Track rollers and idlers on a small crawler have fixed axles, each ending in a 60 mm round collar. A single screw through the side plate clamps the collar's end, which has a 1 mm chamfer, with shims between: nominally 2 mm, but picked from 0 to 4 mm to suit the welded gap. The screw must not carry the wheel's load sideways. Design one small piece, on the steel side plate's inner face, that takes this load from the collar: up to 12 kN, always in one direction, square to the axle. The axle is slid in from the opposite direction. With 2 mm of shims the rotating wheel starts 10 mm from the plate at the idlers and 11 mm at the rollers; thinner shims bring it closer by as much. The idler's plate is only 64 mm high across the load. Mud packs in everywhere. 640 a year.

Since the load comes from one side only, half a seat is enough, and it leaves the other side open for the axle to slide in. The piece is a block 56 mm wide with a 60 mm round hollow that fits the collar. On the 64 mm plate that leaves 4 mm at each edge for the weld.

Thickness is squeezed by the wheel. At 8 mm, and with 2 mm of shims, the block stays 2 mm clear of the idler and 3 mm clear of a roller. With no shims, though, the idler would rub on the block. So the designer of the idler's yoke is asked to keep its two plates, drawn 106 mm apart for an axle 102 mm long, at least 104 mm apart after welding. That allows the weld an ordinary 2 mm of pull, leaves room for 1 mm of shims or more at each end and keeps the wheel as far off the block. A block of 6 mm plate would clear the idler without this, but behind 4 mm of shims only 1 mm of the collar would bear on it. Behind 2 mm of shims, about 5 mm of the collar's length bears on the 8 mm block. Across the hollow's 48 mm that gives 12,000 / (48 × 5) = 50 MPa, light for S355. Behind 4 mm of shims only 3 mm bears, and 12,000 / (48 × 3) = 83 MPa is still light. Behind the hollow 16 mm of metal remains in the line of the load.

It is laser cut from plate, and the cut hollow is good enough for an axle that never turns. One shape serves rollers and idlers alike.

CAD program (build123d, mm):

```python
"""Axle saddle."""

from build123d import *

ROLLER_HUB = 60
AXLE_SADDLE = (18, 46, 56, 8)  # from, to, width, thickness: an axle's collar bears on it, so that the screw takes no shear
UP = (Align.CENTER, Align.CENTER, Align.MIN)


def round_bar(d, start, end, plane=Plane.XY, mode=Mode.ADD):
    """A round feature along the plane's normal."""
    with Locations(plane.offset(min(start, end))):
        Cylinder(d / 2, abs(end - start), align=UP, mode=mode)


def block(x, y, z, mode=Mode.ADD):
    with Locations((sum(x) / 2, sum(y) / 2, sum(z) / 2)):
        Box(abs(x[1] - x[0]), abs(y[1] - y[0]), abs(z[1] - z[0]), mode=mode)


d = ROLLER_HUB
size = AXLE_SADDLE

start, end, width, t = size
with BuildPart() as part:
    block((start, end), (-width / 2, width / 2), (0, t))
    round_bar(d, 0, t, mode=Mode.SUBTRACT)

result = part.part
```
